- Collects welding current, 200 A at 60 % duty, from two brushes on a slip ring and passes it to one cable.
- Datum: the ring's axis, x toward the cable. The ring is 110 across and turns through this part's plane.
- It hangs from three insulators with M6 threads at (30, ±94) and (100, 0).
- Two brush holders stand on it, pointing outward at ±45°, from radius 58 to 97 and 64 wide. They are channels open underneath, so this part is the brushes' sliding floor. M5 screws at (29.7, ±66.5) and (66.5, ±29.7). A 6 mm cap closes each holder's outer end.
- Brush leads: M6 ring lugs at (89.1, ±29.7), 100 A each, tightened from above only.
- Cable: M8 lug, 16 wide, at (128, 0).
- Earthed steel arms run along x = 0, 20 wide, out to y ±75.
- Yearly: 100.

One flat plate can hold the brush gear, guide the brushes and carry the current, so there are no joints between separate busbars. Copper is the material for that; 4 mm is laser cut and stays flat.

The plate half surrounds the ring. An arc of radius 58 clears the ring by 3 mm, and its edge at x 20 stays 10 mm from the earthed arms. The bevelled outer corners pass 103 mm from the axis at 45°, just beyond the holders' caps.

All the current leaves through an ear 22 wide: 200 / (22 × 4) = 2.3 A/mm² in its full section. Its M8 hole is 9 mm.

The brush leads are screwed from above, and a fixed nut needs no second spanner below. Their 8.7 mm holes take pressed-in steel M6 nuts. The insulator holes are 7.5 mm, so the three studs needn't match exactly.

CAD program (FreeCAD, mm):

```python
"""Brush link."""

import math
import FreeCAD as App
import Part
from FreeCAD import Vector

LEAD_AT = (128, 0)  # the lead's lug under the link
HOLDER_FROM = 58
HOLDER_ANGLES, HOLDER_SCREW_X, HOLDER_SCREW_Y = (-45, 45), 68, 26
PIGTAIL_AT = (84, 42)
PILLARS = [(30, -94), (100, 0), (30, 94)]
LINK_T, LINK_FROM, LINK_TO, LINK_Y, LINK_CORNER, LINK_EAR = 4, 20, 112, 104, 70, 22
CLINCH = {4: (5.4, 7.9, 2), 6: (8.7, 11, 4)}  # self-clinching nuts: hole, outside, height
SIDES = (1, -1)  # either side of a holder's middle line


def polar(r, degrees):
    return r * math.cos(math.radians(degrees)), r * math.sin(math.radians(degrees))


def swung(x, y, degrees):
    return polar(math.hypot(x, y), math.degrees(math.atan2(y, x)) + degrees)


HOLDER_SCREWS = [(HOLDER_SCREW_X, s * HOLDER_SCREW_Y) for s in SIDES]
LINK_SCREWS = [swung(x, y, a) for a in HOLDER_ANGLES for x, y in HOLDER_SCREWS]
PIGTAIL_SCREWS = [swung(PIGTAIL_AT[0], s * PIGTAIL_AT[1], a) for s, a in zip(SIDES, HOLDER_ANGLES)]

ear_r = LINK_EAR / 2
half = [
    Vector(LEAD_AT[0], ear_r, 0),
    Vector(LINK_TO, ear_r, 0),
    Vector(LINK_TO, LINK_Y - LINK_CORNER, 0),
    Vector(LINK_TO - LINK_CORNER, LINK_Y, 0),
    Vector(LINK_FROM, LINK_Y, 0),
    Vector(LINK_FROM, math.sqrt(HOLDER_FROM**2 - LINK_FROM**2), 0),
]
other_half = [Vector(p.x, -p.y, 0) for p in reversed(half)]
holder_arc = Part.Arc(half[-1], Vector(HOLDER_FROM, 0, 0), other_half[0]).toShape()
ear_arc = Part.Arc(other_half[-1], Vector(LEAD_AT[0] + ear_r, 0, 0), half[0]).toShape()
outline = Part.Wire(
    Part.makePolygon(half).Edges + [holder_arc] + Part.makePolygon(other_half).Edges + [ear_arc]
)
link = Part.Face(outline).extrude(Vector(0, 0, LINK_T))

holes = []
for places, d in ((LINK_SCREWS, 5.5), (PILLARS, 7.5), (PIGTAIL_SCREWS, CLINCH[6][0]), ([LEAD_AT], 9)):
    for x, y in places:
        holes.append(Part.makeCylinder(d / 2, LINK_T + 2, Vector(x, y, -1)))

result = link.cut(holes)
Part.show(result)
```
